A small robot's chassis has two plywood decks, and a web on each side ties them together behind the axle and holds the wheel's servo. Design the web; 100 are needed a year.

Datum: y back from the chest's front, z up from the lower deck's top, in mm.
- Upper deck's underside: z 15.1. Both decks are 3 thick with slots 10.3 × 3.3 at y 50 and 75.
- The servo lies on its side, output axis at y 25, z 9. Its case ends at y 31.1. Its rear ear lies on the web's outer face, with its hole at y 33.6, z 9; the front ear stands free.
- The ear's screw bites in a separate block with a dovetail 2.7 thick and 6 long: 5 wide at the end nearest the case, 7 at the far end, starting 2.35 ahead of the screw.
- Flat leads run back along the inner face and need tying near y 84.
- Stall torque is 0.15 N m; a hand may press on the upper deck with 50 N.

Between two glued decks a web mostly works in shear, so a plain strip of 3 mm plywood is enough. The laser cuts it with all its joints in one pass.

It is 15.1 mm high and runs from y 31.25, just 0.15 mm behind the servo's case, to y 82. The length spreads two pairs of 10 mm tabs 25 mm apart, so the decks can't slide over each other when a hand presses down. Tabs go 3 mm into each deck and have 0.5 mm chamfers.

The dovetail's slot opens at the front edge and widens toward the rear, with 0.15 mm of play all round. The block is thus locked against a pull toward the servo. If all the stall torque came on this one screw, 8.6 mm from the axis, it would be 150/8.6 = 17 N.

At the rear edge a tongue 8 mm high and 4 mm long carries the leads. Its 10 mm head stops the cable tie from sliding off.

CAD program (build123d, mm):

```python
"""Bracket. Web between base and sole, for a wheel servo's rear ear; x runs back from the chest's front"""

from build123d import *

T = 3  # plywood
PLAY = 0.3  # of a tab or dovetail in its slot; half of it parts the web from the servo's case
CORNER_R, TAB_LEAD = 1, 0.5
TONGUE_W, TONGUE_NECK, TONGUE_HEAD = 8, 4, (3, 10)  # a plate's tongue that leads are tied to
SERVO_L, SERVO_W = 22.8, 12.2
SERVO_NEAR = 6.1  # axis to the nearer end
SERVO_MID = SERVO_NEAR - SERVO_L / 2
SERVO_EAR_PITCH = 27.8
SERVO_NEAR_HOLE = SERVO_EAR_PITCH / 2 + SERVO_MID
BLOCK_NOSE = SERVO_NEAR_HOLE - SERVO_NEAR - PLAY / 2  # from the screw to the edge that faces the case
KEY_L, KEY_MOUTH, KEY_ROOT = 6, 5, 7  # the block's dovetail
TYRE_D = 60
AXLE_Y, AXLE_Z = 25, TYRE_D / 2
BASE_Z = AXLE_Z + SERVO_W / 2  # it lies flat on the wheel servos' cases
BRACKET_BACK, BRACKET_TAB_YS, BRACKET_TAB = 82, (50, 75), 10
SOLE_Z = 18
SOLE_TOP = SOLE_Z + T


def tongue_outline():
    """It points along x from a plate's edge; its head keeps the cable tie on."""
    with BuildSketch() as tongue:
        Rectangle(TONGUE_NECK, TONGUE_W, align=(Align.MIN, Align.CENTER))
        with Locations((TONGUE_NECK, 0)):
            Rectangle(*TONGUE_HEAD, align=(Align.MIN, Align.CENTER))
        fillet(tongue.vertices().group_by(Axis.X)[-1], CORNER_R)
    return tongue.sketch


def key_outline(more=0):
    """A servo block's dovetail. The origin is on the screw's axis, and x points away from the case."""
    root = KEY_L - BLOCK_NOSE + more
    with BuildSketch() as key:
        Polygon((-BLOCK_NOSE, -KEY_MOUTH / 2 - more), (root, -KEY_ROOT / 2 - more), (root, KEY_ROOT / 2 + more), (-BLOCK_NOSE, KEY_MOUTH / 2 + more), align=None)
        fillet(key.vertices().group_by(Axis.X)[-1], CORNER_R / 2 + more)
    return key.sketch


front, high = AXLE_Y + SERVO_NEAR + PLAY / 2, BASE_Z - SOLE_TOP
with BuildPart() as bracket:
    with BuildSketch() as plan:
        with Locations((front, 0)):
            Rectangle(BRACKET_BACK - front, high, align=Align.MIN)
        with Locations(*[(y, high / 2) for y in BRACKET_TAB_YS]):
            Rectangle(BRACKET_TAB, high + 2 * T)
        levels = plan.vertices().group_by(Axis.Y)
        chamfer(levels[0] + levels[-1], TAB_LEAD)
        with Locations((BRACKET_BACK, AXLE_Z - SOLE_TOP)):
            add(tongue_outline())
        with Locations((AXLE_Y + SERVO_NEAR_HOLE, AXLE_Z - SOLE_TOP)):
            add(key_outline(PLAY / 2), mode=Mode.SUBTRACT)
    extrude(amount=T)

result = bracket.part
```
